To lock a busway switch off, the electrician lifts this lever's tail on the side of the handle. Its nose then enters the cover, and a padlock with a 6 mm shackle keeps it there.

Datum: the lever's pivot, x towards the nose, y away from the cover.

- The pivot is a 6 mm stud with 2.3 mm under its head, shared with a wave washer pressed to 0.8 mm.
- Behind the lever is the handle's flat side, from x -49.5 past the nose, with its top edge at y 11. It must block the padlock hole until the lever is raised.
- The cover's outer face is at y -11, with a slot from x 8.4 to 21, 4.6 wide. Its near end stops the lever at 27 degrees.
- A plate turning with the handle, its top at y -16.5, has a slot from x 8.5 to 19.5 to back the nose.
- Raised, the tail may reach 60 mm above the cover.

A pull of 100 N at 49 mm on the locked handle puts 265 N on the nose, 18.5 mm from the handle's axis. Indoors, 3,000 a year.

One flat plate can be tail, pivot and bolt together, because the locking force lies in its own plane. It is laser cut from DC01, tumbled smooth for the fingers and zinc plated. The stud's 2.3 mm less the 0.8 mm washer leaves 1.5 mm for its thickness.

The padlock hole is 8 mm in diameter, 37 mm behind the pivot, with 3 mm of steel round it. At rest the handle closes it from behind. At 27 degrees its lower edge is 37 x sin 27° - 4 = 12.8 mm above the pivot, 1.8 mm clear of the handle's top edge. With a shackle through it, the tail cannot drop back far enough to free the nose.

The nose hangs 10.3 mm below the pivot, so at rest it passes 0.7 mm above the cover. Raising the tail sends it about 7 mm below the cover's face and into the backing plate. It is 6.5 mm wide near its tip: 265 / (6.5 x 1.5) = 27 MPa in shear.

CAD program (FreeCAD, mm):

```python
"""Padlock lever."""

import math

import FreeCAD as App
import Part
from FreeCAD import Vector

SKIN = 1.5
STUD_D = 6
PLAY = 0.2


def holes(places, d):
    return [Part.makeCylinder(d / 2, SKIN, Vector(x, y, 0)) for x, y in places]


def rounded_polygon(points, radius):
    """Closed wire through the points, each corner rounded to its own radius."""
    pts = [Vector(x, y, 0) for x, y in points]
    arcs = []
    for i, (p, r) in enumerate(zip(pts, radius)):
        u = (pts[i - 1] - p).normalize()
        v = (pts[(i + 1) % len(pts)] - p).normalize()
        half = u.getAngle(v) / 2
        t = r / math.tan(half)
        middle = p + (u + v).normalize() * (r / math.sin(half) - r)
        arcs.append((p + u * t, middle, p + v * t))

    edges = []
    for i, (start, middle, end) in enumerate(arcs):
        edges.append(Part.Arc(start, middle, end).toShape())
        edges.append(Part.makeLine(end, arcs[(i + 1) % len(arcs)][0]))
    return Part.Wire(edges)


outline = rounded_polygon(
    [(-44, -7), (3, -8.5), (8, -3), (11, -3.5), (15, -10.3), (21.5, -10.3), (21, -2), (19, 4.5), (0, 6.5), (-44, 7)],
    radius=[4, 4, 2, 2, 1, 2, 4, 1, 20, 4])
p = Part.Face(outline).extrude(Vector(0, 0, SKIN))
p = p.cut(holes([(0, 0)], STUD_D + PLAY))
p = p.cut(holes([(-37, 0)], 8))  # padlock shackle to 7

result = p
Part.show(result)
```
